Each front wheel of a pool robot needs an outer cover, 120,000 a year, that hides the axle screw, keeps the track from creeping outward and can be taken off for service with a screwdriver. Measured from the wheel's outer face, the wheel has a recess 111.4 mm across; 12.1 to 14.6 mm down lies a web with four windows, 11 mm wide, between radii of 51.4 and 54.35 mm; the screw's head ends 0.5 mm below the face. The track's soft band runs round at 62.2 mm radius and stands 3 mm proud of the face, while its inner lugs reach in to 58.7 mm and end 0.3 mm below the face; sun, chlorine and knocks against pool walls are normal.

To stop the lugs, the disc has to cover their ends, so its radius is 62 mm, 0.2 mm inside the track's band. It is moulded in ASA for the sun, 2.3 mm thick, with a raised rim 3.5 mm high that takes the knocks.

A 3 mm deep spigot centres it in the recess. It is interrupted at four hooks, which pass the web's windows and catch behind the web, 14.6 mm down. That length keeps them gentle: 1.5 x 1.7 x 0.65 / 14.6² = 0.8 per cent strain.

The hooks go in over a 17 degree ramp and come out over one of 45 degrees, so the cap holds in use but can be prised off whole. Four notches behind the rim, 14 mm wide and 1.3 mm deep, take the screwdriver once the track's soft edge is pushed aside. They lie at the hooks, where the pull is needed. Slides in the mould form barbs and notches.

The model, in build123d:

```python
"""Front cap."""

import math
from build123d import *

WALL = 2.5
DRAFT = 1.0
TRACK_PITCH = 10
FRONT_TEETH = 40
REAR_TEETH = 23
BAND = 3
FRONT_R, REAR_R = (n * TRACK_PITCH / math.tau for n in (FRONT_TEETH, REAR_TEETH))  # to the middle of the band
DRUM_WIDTH = 34.5
FRONT_CAP_SEAT = 55.5
CAP_HOOK_THICK = 1.7
CAP_BARB = 0.7
FRONT_HOOKS = (4, 54.3, 10)
GEAR_WIDTH = 9
DOG_HEIGHT = 7


def tan(degrees):
    return math.tan(math.radians(degrees))


def spot(axis, u, v, w):
    """The point w along an axis; u and v are the two other coordinates in the order x, y, z."""
    return Vector({"x": (w, u, v), "y": (u, w, v), "z": (u, v, w)}[axis])


def rect(u0, u1, v0, v1, r=0):
    return [(u0, v0, r), (u1, v0, r), (u1, v1, r), (u0, v1, r)]


def grown(points, by):
    """A closed outline of corners (u, v) or (u, v, radius), moved outward."""
    ring = [Vector(p[0], p[1]) for p in points]
    turn = math.copysign(1, sum(a.cross(b).Z for a, b in zip(ring, ring[1:] + ring[:1])))
    out = []
    for k, p in enumerate(points):
        a, b = (ring[k] - ring[k - 1]).normalized(), (ring[(k + 1) % len(ring)] - ring[k]).normalized()
        moved = ring[k] + Vector(a.Y + b.Y, -a.X - b.X) * (turn * by / (1 + a.dot(b)))
        r = p[2] if len(p) > 2 else 0
        out.append((moved.X, moved.Y, r and max(r + by * math.copysign(1, turn * a.cross(b).Z), 0.3)))
    return out


def closed(corners):
    """A wire through corners, each one point or the three points of an arc."""
    edges = []
    for corner, following in zip(corners, corners[1:] + corners[:1]):
        if len(corner) == 3:
            edges.append(Edge.make_three_point_arc(*corner))
        edges.append(Edge.make_line(corner[-1], following[0]))
    return Wire(edges)


def outline(axis, points, w, grow=0):
    """The sketch of a closed outline with rounded corners."""
    points = grown(points, grow)
    ring, corners = [spot(axis, u, v, w) for u, v, _ in points], []
    for k, (p, (_, _, r)) in enumerate(zip(ring, points)):
        a, b = (ring[k - 1] - p).normalized(), (ring[(k + 1) % len(ring)] - p).normalized()
        half = math.acos(a.dot(b)) / 2
        reach = r / math.tan(half)
        corners.append((p + a * reach, p + (a + b).normalized() * (r / math.sin(half) - r), p + b * reach) if r else (p,))
    return closed(corners)


def prism(axis, points, start, end, draft=0, grow=0, sketch=outline):
    """An outline extruded from start to end; it has its size at start and narrows by the draft."""
    first = sketch(axis, points, start, grow)
    if not draft:
        return Solid.extrude(Face(first), spot(axis, 0, 0, end - start))
    return Solid.make_loft([first, sketch(axis, points, end, grow - abs(end - start) * tan(draft))], ruled=True)


def turned(axis, profile, at=(0, 0)):
    """A profile of (radius, height) revolved about an axis through at."""
    section = Face(Wire.make_polygon([spot(axis, at[0] + r, at[1], w) for r, w in profile]))
    return Solid.revolve(section, 360, Axis(spot(axis, *at, 0), spot(axis, 0, 0, 1)))


def rib(axis, points, low, high, pull, root):
    """A flat lug or rib between low and high on axis. Its faces are drafted both ways along pull from root."""
    third = next(a for a in "xyz" if a not in (axis, pull))
    reach = min(150, (high - low) / 2 / tan(0.6) - 10)
    lean = reach * tan(0.6)
    wedge = [(low + lean, root - reach), (high - lean, root - reach), (high, root), (high - lean, root + reach), (low + lean, root + reach), (low, root)]
    return prism(axis, points, low - 1, high + 1) & prism(third, wedge if axis < pull else [p[::-1] for p in wedge], -400, 400)


def join(*features):
    add([solid for feature in features for solid in feature.solids()])


def cut(*features):
    add([solid for feature in features for solid in feature.solids()], mode=Mode.SUBTRACT)


GEAR_WEB = GEAR_WIDTH + 1.1
DRUM_Z = GEAR_WEB + WALL + 0.3
FRONT_WEB = DRUM_Z + DOG_HEIGHT


def cap_hook(hooks, length):
    """Hangs from z = 0 and catches behind the web: it goes in over a ramp of 17 degrees, and is prised out over one of 45"""
    _, r, width = hooks
    crest = -length - CAP_BARB
    back = r - CAP_HOOK_THICK
    hook = [(back - 0.2, 0.5), (r - 0.15, 0.5), (r, -length), (r + CAP_BARB, crest), (r + CAP_BARB, crest - 0.3), (r - 0.3, crest - 3.6), (back, crest - 3.6)]
    return rib("y", hook, -width / 2, width / 2, "z", 0)


def cap_spigot(seat, depth, hooks):
    """Centres a cap; it is parted at the hooks."""
    count, _, width = hooks
    ring = turned("z", [(seat - 2, 0.5), (seat - 1.85, -depth), (seat - 0.7, -depth), (seat - 0.25, 0.7 - depth), (seat - 0.15, 0.5)])
    return ring.cut(*(Rot(0, 0, 360 * k / count) * prism("z", rect(0, 70, -width / 2 - 2, width / 2 + 2), 1, -depth - 1, -DRAFT) for k in range(count)))


FRONT_HOOK_LENGTH = DRUM_WIDTH - FRONT_WEB
FRONT_PRY_WIDTH = 14

r = FRONT_R - BAND / 2 - 0.2
with BuildPart() as cap:
    with BuildSketch(Plane.XZ):
        Polygon((0, 0), (r, 0), (r, 2.3), (r - 1, 3.5), (r - 4.5, 3.5), (r - 5.7, 2.3), (3, 2.3), (2, 1.7), (0, 1.7), align=None)
    revolve(axis=Axis.Z)
    join(cap_spigot(FRONT_CAP_SEAT + 0.2, 3, FRONT_HOOKS))
    with PolarLocations(0, FRONT_HOOKS[0]):
        join(cap_hook(FRONT_HOOKS, FRONT_HOOK_LENGTH))
        cut(prism("z", rect(r - 4.5, r + 1, -FRONT_PRY_WIDTH / 2, FRONT_PRY_WIDTH / 2), 0, 1.3))  # pry notches behind the rim

result = cap.part
```
